A pilot switches a small drone on with a fingertip at its tail. Inside sits a side-push key that needs 1.6 N and moves 0.2 mm; its stem is 2 mm wide and 1.2 mm high. From the tip of that stem, the tail wall's inner face lies 3.6 mm outward and its outer face 4.9 mm, both at the middle of the tail. The wall bows outward with a radius of about 100 mm, so 5 mm to either side it lies 0.13 mm nearer. The wall has a hole of 8 x 3.6 mm with round ends, whose centre is 0.35 mm above the stem's. Design the piece that passes the push on. It must not fall out, jam, or hold the key down when the parts are at the ends of their tolerances. The key's own spring returns it. Yearly need: 50,000.

What could go wrong here is a button that presses the key all the time, so the piece floats. A flange of 10 x 5.2 mm can't pass the 8 x 3.6 mm hole and keeps the button in. When the stem just touches the key, the flange still stands 0.7 to 0.8 mm from the wall, more than the tolerances of shell and board should use up.

The visible part is 7.6 x 3.2 mm, which leaves 0.2 mm all round. It stands about 0.45 mm proud, more than the key's 0.2 mm of travel, so a finger can press it home. Its outer edge is rounded by 0.4 mm. A round stem, 2.4 mm at its tip, reaches the key and covers most of it despite the offset of 0.35 mm. All this is one ABS moulding, parted at the flange, with no spring or clip of its own.

The model, in CadQuery:

```python
"""Power button. z points outward through the wall and y up; the origin lies on the hole's centre line, 2.95 mm outward from the tip of the key's stem."""

import cadquery as cq

SMALL_WALL = 1.2
BOSS_DRAFT = 1
BUTTON_Z, BUTTON_SIZE, BUTTON_FLOAT = 42, (8, 3.6), 0.35  # its flange stands off the shell, so that no tolerance holds the key down
BOARD_AT = (0, 33, 39)
KEY_Y = 23.9
KEY_STEM = (2, 1.2, 2.05)

BUTTON_PLACE = (0, 61.9, BUTTON_Z)
KEY_TIP = BOARD_AT[1] + KEY_Y + KEY_STEM[2]

width, height = BUTTON_SIZE[0] - 0.4, BUTTON_SIZE[1] - 0.4
button = (
    cq.Workplane("XY", origin=(0, 0, -BUTTON_FLOAT))
    .rect(width, height)
    .extrude(2.4 + BUTTON_FLOAT)
    .edges("|Z")
    .fillet(height / 2 - 0.02)
    .faces(">Z")
    .edges()
    .fillet(0.4)
)

flange = (
    cq.Workplane("XY", origin=(0, 0, 0.15 - BUTTON_FLOAT - SMALL_WALL))
    .rect(BUTTON_SIZE[0] + 2, BUTTON_SIZE[1] + 1.6)
    .extrude(SMALL_WALL)
    .edges("|Z")
    .fillet(1)
)

# A round boss of diameter 2.4 at its tip, which thickens toward its root
tip = KEY_TIP - BUTTON_PLACE[1]
post = cq.Workplane("XY", origin=(0, 0, tip)).circle(2.4 / 2).extrude(-1 - tip, taper=-BOSS_DRAFT)

result = button.union(flange).union(post)
```
